- Job: turns the spray head of an inspection robot through about 120°, at 30°/s.
- Datum: end face of the head's hollow trunnion, 25 outside and 12 inside; distances run outward along its axis, in mm.
- The trunnion's ball bearing has a 25 bore and an inner ring 28.8 across. Its outer face stands 1.5 beyond the datum, and the ring must be kept from creeping off.
- The frame's wall ends at 2.5, with an opening of 33. A fixed bridge starts at 8.5.
- Mating gear: 34 teeth, module 1, 20°, 5 wide from 3 to 8, with its axis 37 away.
- The head's wires pass through the middle in a plastic bush of 10 outside. Their plug is 3.4 × 5 in section.
- Torque: 3 N m from the drive, 4.4 N m in a knock.
- Greased; 30 a year.

A centre distance of 37 mm to a 34-tooth gear gives 40 teeth. In a knock they carry 4.4 / 0.020 = 220 N, or about 113 MPa of bending over 5 mm of width. That suits 42CrMo4, turned and then hobbed.

The back of the gear does two more jobs. A spigot of 24.98 mm, 1.5 mm long, enters the free end of the bearing's bore and centres the gear. Behind it a 28 mm shoulder faces the inner ring and keeps it on. The shoulder stays within the ring's 28.8 mm and passes the frame's 33 mm opening.

Four countersunk M3 screws on a circle of 18.5 mm pull the gear against the trunnion, in the middle of its wall. Their heads lie flush, because the bridge is only 0.5 mm away. The 10 mm bore takes the bush for the wires.

The part in build123d (millimetres):

```python
"""Tilt gear."""

import math
from build123d import *

LOOM_BUSH_D = 10
MODULE = 1
BACKLASH = 0.08
GEAR_TEETH = 40
TRUNNION_D = 25
TRUNNION_BEARING_W = 7
TRUNNION_X = 33
TRUNNION_END_X = 38.5
TRUNNION_BOLTS = 18.5
NECK_D = 28
TILT_GEAR_X = 41.5
TILT_GEAR_W = 5
TILT_BORE = LOOM_BUSH_D
G18 = 9.73  # ISO 228 G1/8
SOCKET_THREAD = 16
VALVE_THREAD = 10
THREADS = {2: (0.4, 1.6, 2.4), 2.5: (0.45, 2.05, 2.9), 3: (0.5, 2.5, 3.4), 4: (0.7, 3.3, 4.5), 5: (0.8, 4.2, 5.5), 6: (1, 5, 6.6),
           G18: (0.907, 8.8, 10), VALVE_THREAD: (1, 9, 11), SOCKET_THREAD: (1.5, 14.5, 17)}
HEADS = {"ISO4762": {2: (3.8, 2, 1.5), 2.5: (4.5, 2.5, 2), 3: (5.5, 3, 2.5), 4: (7, 4, 3)},
         "ISO7380": {3: (5.7, 1.65, 2), 5: (9.5, 2.75, 3)},
         "ISO10642": {2.5: (5.6, 1.55, 1.5), 3: (6.72, 1.86, 2), 4: (8.96, 2.48, 2.5)},
         "ISO7045": {2: (4, 1.6, 1.2)},
         "ISO4026": {3: (3, 0, 1.5), 4: (4, 0, 2)}}
HANG = (Align.CENTER, Align.CENTER, Align.MAX)


def polar(r, angle, about=(0, 0)):
    return about[0] + r * math.cos(math.radians(angle)), about[1] + r * math.sin(math.radians(angle))


def bolt_circle(d, about=(0, 0), count=4, first=45):
    return [polar(d / 2, first + 360 * k / count, about) for k in range(count)]


def on_z(z, out, spots):
    return [Location(Plane((x, y, z), x_dir=(1, 0, 0), z_dir=(0, 0, out))) for x, y in spots]


def drill(places, d, depth):
    with Locations(*places):
        Cylinder(d / 2, depth, align=HANG, mode=Mode.SUBTRACT)


def clear(places, d, depth):
    drill(places, THREADS[d][2], depth)


def cone(places, d, small):
    with Locations(*places):
        Cone(small / 2, d / 2, (d - small) / 2, align=HANG, mode=Mode.SUBTRACT)


def sunk_d(d):
    return round(HEADS["ISO10642"][d][0], 2)


def countersink(places, d, depth):
    clear(places, d, depth)
    cone(places, sunk_d(d), THREADS[d][2])


def outline(points, radius=0):
    with BuildSketch() as sketch:
        area = sum(a[0] * b[1] - b[0] * a[1] for a, b in zip(points, [*points[1:], points[0]]))
        Polygon(*(points if area > 0 else points[::-1]), align=None)
        if radius:
            fillet(sketch.vertices(), radius)
    return sketch.sketch


def profile_points(profile):
    """A turned piece's (diameter, z) corners; a third number chamfers that corner."""
    points = []
    for before, corner, after in zip([profile[-1], *profile], profile, [*profile[1:], profile[0]]):
        here = Vector(corner[0] / 2, corner[1])
        ways = [(Vector(other[0] / 2, other[1]) - here).normalized() for other in (before, after)]
        points += [here + way * corner[2] for way in ways] if len(corner) == 3 else [here]
    return [(2 * p.X, p.Y) for p in points]


def turned(profile):
    return Plane.XZ * outline([(d / 2, z) for d, z in profile_points(profile)])


def gear_outline(teeth):
    """Involute spur teeth of 20 degrees, the first on +X."""
    pitch, pressure = MODULE * teeth / 2, math.radians(20)
    base, root, tip = pitch * math.cos(pressure), pitch - 1.25 * MODULE, pitch + MODULE
    involute = lambda angle: math.tan(angle) - angle
    half = lambda r: math.degrees((math.pi * MODULE / 2 - BACKLASH) / (2 * pitch) + involute(pressure) - involute(math.acos(min(base / r, 1))))
    start, edges = max(base, root), []
    for k in range(teeth):
        mid = 360 * k / teeth
        for way in (-1, 1):
            edges.append(Edge.make_three_point_arc(*[polar(r, mid + way * half(r)) for r in (start, pitch, tip)]))
            if root < base:
                edges.append(Edge.make_line(polar(root, mid + way * half(root)), polar(base, mid + way * half(base))))
        edges.append(Edge.make_three_point_arc(*[polar(tip, mid + way * half(tip)) for way in (-1, 0, 1)]))
        edges.append(Edge.make_three_point_arc(*[polar(root, mid + a) for a in (half(root), 180 / teeth, 360 / teeth - half(root))]))
    return Wire(edges)


def tip_d(teeth):
    return MODULE * (teeth + 2)


def cut_teeth(teeth, z, width):
    """Hobs the teeth into a turned blank."""
    gaps = Face(Wire.make_circle(tip_d(teeth) / 2 + 1), [gear_outline(teeth)])
    extrude(Pos(0, 0, z) * gaps, amount=width, dir=(0, 0, 1), mode=Mode.SUBTRACT)


TILT_CLAMP_AT, TILT_TEETH_AT = TRUNNION_X + TRUNNION_BEARING_W - TRUNNION_END_X, TILT_GEAR_X - TRUNNION_END_X
TILT_GEAR_L = TILT_TEETH_AT + TILT_GEAR_W
TILT_GEAR_PROFILE = [(TILT_BORE, 0, 0.5), (TRUNNION_D - 0.02, 0, 0.3), (TRUNNION_D - 0.02, TILT_CLAMP_AT), (NECK_D, TILT_CLAMP_AT), (NECK_D, TILT_TEETH_AT),
                     (tip_d(GEAR_TEETH), TILT_TEETH_AT, 0.3), (tip_d(GEAR_TEETH), TILT_GEAR_L, 0.3), (TILT_BORE, TILT_GEAR_L, 0.5)]

with BuildPart() as gear:
    revolve(turned(TILT_GEAR_PROFILE), Axis.Z)
    cut_teeth(GEAR_TEETH, TILT_TEETH_AT, TILT_GEAR_W)
    countersink(on_z(TILT_GEAR_L, 1, bolt_circle(TRUNNION_BOLTS)), 3, TILT_GEAR_L)

result = gear.part
```
